Design a retainer that keeps a 28 mm shipping tube from sliding out of a ball screw nut, one at each end, 6,000 a year. It goes on from the side into two grooves in the tube, each 2.3 mm wide with its floor 13.1 mm from the tube's axis, running from 39° to 116° either side of the direction in which the retainer is pulled off. The nut's end face has a 35 mm opening that the retainer must span, the nut's weight of about 10 N may rest on it, and a fitter should be able to pull it off by hand, in an oily bag or on the bench.

A single piece of spring wire can grip, span the opening and give a hold for the hand. Wire of 2.2 mm fits the 2.3 mm grooves.

The jaws follow the groove floor and run 26° past the widest point. That leaves a 22.3 mm throat, so each jaw must spring out 1.9 mm to pass the 26.2 mm floor. The loop is closed a little further in bending than it sits, which makes the jaws grip. I estimate a pull of 10 to 25 N, still to be tested.

Two splayed legs, 9 mm long, guide the clip on to the tube. The legs reach about 25 mm from the axis and the loop 28 mm, so both bear on the nut's face outside the opening. The tight bends have a 3.4 mm inside radius, about 1.5 wire diameters, to avoid cracking. Blackening and oil keep off rust.

CAD program (build123d, mm):

```python
"""Clip."""

from math import asin, cos, degrees, radians
from build123d import *

arbor_d = 28  # the shipping tube
seat_depth = 0.9
wire_d = 2.2
clip_pinch = 0.04  # each jaw into its seat
clip_loop_r = 7.3
clip_loop_x = 20
clip_bend_r = 4.5
clip_grip_to = 116  # degrees from the loop; the throat passes the seats without setting the wire
clip_splay = 54
clip_leg = 9
clip_grip_r = arbor_d / 2 - seat_depth + wire_d / 2 - clip_pinch
clip_grip_from = degrees(asin((clip_loop_r + clip_bend_r) / (clip_grip_r + clip_bend_r)))
clip_neck = clip_loop_x - (clip_grip_r + clip_bend_r) * cos(radians(clip_grip_from))


def clip_path():
    with BuildLine() as path:
        loop = CenterArc((clip_loop_x, 0), clip_loop_r, 0, 90)
        neck = PolarLine(loop @ 1, clip_neck, 180)
        shoulder = JernArc(neck @ 1, neck % 1, clip_bend_r, clip_grip_from - 90)
        jaw = JernArc(shoulder @ 1, shoulder % 1, clip_grip_r, clip_grip_to - clip_grip_from)
        throat = JernArc(jaw @ 1, jaw % 1, clip_bend_r, -clip_splay)
        PolarLine(throat @ 1, clip_leg, direction=throat % 1)
        mirror(about=Plane.XZ)
    return path.wire()


path = clip_path()
with BuildPart() as clip:
    with BuildSketch(Plane(path @ 0, z_dir=path % 0)):
        Circle(wire_d / 2)
    sweep(path=path)

result = clip.part
```
